An aluminium sign of 0.1 kg, 192 wide, 124 high and 1.5 thick, hangs on the front of an outdoor transformer, and two of these parts carry it, one along its top and one along its bottom. Behind the sign are the tips of oil-filled cooling fins of 1.5 mm sheet, each 8 wide and 40 apart with one on the sign's centreline; the sign's holes for M4 x 6 screws lie 88 to either side of that line and 53 above and below its middle. The part should hardly show beyond the sign, whose edge is 9 beyond the line of holes, and has to last outdoors on a painted tank; at two to a transformer that makes 1,000 a year.

The fins hold oil behind 1.5 mm of sheet, so no screw may go into them. A separate strip across their tips gives the screws something to bite in.

It is S235, which welds to the fins and is painted with the tank. The strip is laser cut, drilled and tapped M4, and tumbled; the threads are plugged for painting. At 192 long it matches the sign and crosses five fins, to which it is welded. At 16 wide it reaches 8 from the line of holes, 1 mm inside the sign's edge.

The thickness of 4 gives an M4 screw a full diameter of thread. The screw passes 1.5 mm of sign, so its tip comes out 0.5 behind the strip. That does no harm: the holes at 88 lie beyond the last of the five fins, whose flank is at 84, so the tip ends in open air.

CAD program (OpenSCAD, mm):

```openscad
// Sign rail.

$fn = 96;

sign = [192, 124, 1.5];
sign_holes = [176, 106];
sign_rail_w = 16;
holder_t = 4;
size = [sign[0], sign_rail_w, holder_t];
holes = [for (s = [-1, 1]) [s * sign_holes[0] / 2, 0]];
hole_d = 4;

linear_extrude(size[2])
    difference() {
        square([size[0], size[1]], center = true);
        for (p = holes)
            translate(p)
                circle(d = hole_d);
    }
```
